A 45 mm long stack of these sheets is the stator core of a four-pole servo motor. All sizes are from the shaft's axis.
- Rotor inside: 44 mm across with its wrapping, magnets covering 78° each, about 0.9 T in a 0.5 mm air gap, up to 4500 r/min (150 Hz).
- Winding: 24 equally spaced coil sides, each of 36 wires 0.9 thick, drawn in from the bore; film 0.25 thick lines the iron.
- Aluminium frame outside: bore 90 H7, put on at 200 °C. It has to grip the core against 9.54 N m at 105 °C.
- An M4 set screw at the top of the frame clocks the core, its tip at radius 43.5.
- The sheets must hold together as a stack before winding.
- 1,080,000 a year.

At over a million a year this is work for a progressive die. At 150 Hz, 0.5 mm M400-50A keeps iron loss moderate without the price of thinner sheet.

The bore is 45. Each of the 24 teeth is 3.3 wide along its straight part and gathers the flux of a 5.89 mm pitch: 0.9 × 5.89 / 3.3 = 1.6 T. Half a pole's flux returns through 7.9 mm of ring behind the slots, at about 1.75 T. Both are close to where this steel saturates, so I leave no spare iron; the rest is slot. Copper fills about 40 % of it. The mouth is 1.8 wide, which lets the wires through in single file.

The outside is 90.16. Heating costs about 0.08 of that 0.16 mm and the bore's tolerance 0.035, so some 0.04 still grips. Four round grooves take weld seams below the surface, and a notch 4.2 wide receives the set screw.

The part in CadQuery (millimetres):

```python
"""Lamination."""

import math
import cadquery as cq

CORE_SEAT_D = 90
SHEET = 0.5
SHRINK_FIT = 0.16
CORE_D, BORE_D = CORE_SEAT_D + SHRINK_FIT, 45
SLOTS, TOOTH, SLOT_MOUTH, SLOT_TOP, SLOT_BOTTOM = 24, 3.3, 1.8, 23.7, 37.2
SLOT_HALF_ANGLE = 180 / SLOTS
SLOT_CENTRE = (SLOT_BOTTOM + TOOTH / 2) / (1 + math.sin(math.radians(SLOT_HALF_ANGLE)))
SLOT_R = SLOT_BOTTOM - SLOT_CENTRE
WELD_GROOVES, WELD_GROOVE_R = 4, 1.5
KEY_NOTCH_W, KEY_NOTCH_FLOOR = 4.2, 43.5


def slot_side(inset, top):
    """Where a slot's flank, set in by inset, starts at the top and where it meets the round bottom."""
    a, r = math.radians(SLOT_HALF_ANGLE), SLOT_R - inset
    low = (SLOT_CENTRE - r * math.sin(a), r * math.cos(a))
    return (top, low[1] - (low[0] - top) * math.tan(a)), low


def slot_shape(inset, top):
    """A slot along X between parallel teeth."""
    high, low = slot_side(inset, top)
    return (
        cq.Workplane("XY")
        .moveTo(*low)
        .lineTo(*high)
        .lineTo(high[0], -high[1])
        .lineTo(low[0], -low[1])
        .threePointArc((SLOT_BOTTOM - inset, 0), low)
        .close()
    )


slot = slot_shape(0, SLOT_TOP).extrude(SHEET).val()

result = (
    cq.Workplane("XY")
    .circle(CORE_D / 2)
    .circle(BORE_D / 2)
    .extrude(SHEET)
    .polarArray(0, SLOT_HALF_ANGLE, 360, SLOTS)
    .eachpoint(lambda loc: slot.moved(loc), combine="cut")
    .polarArray(BORE_D / 2, SLOT_HALF_ANGLE, 360, SLOTS)
    .rect(4, SLOT_MOUTH)
    .cutBlind(SHEET)
    .polarArray(CORE_D / 2, 45, 360, WELD_GROOVES)
    .circle(WELD_GROOVE_R)
    .cutBlind(SHEET)
    .pushPoints([(0, KEY_NOTCH_FLOOR + KEY_NOTCH_W / 2)])
    .rect(KEY_NOTCH_W, KEY_NOTCH_W)
    .cutBlind(SHEET)
)
```
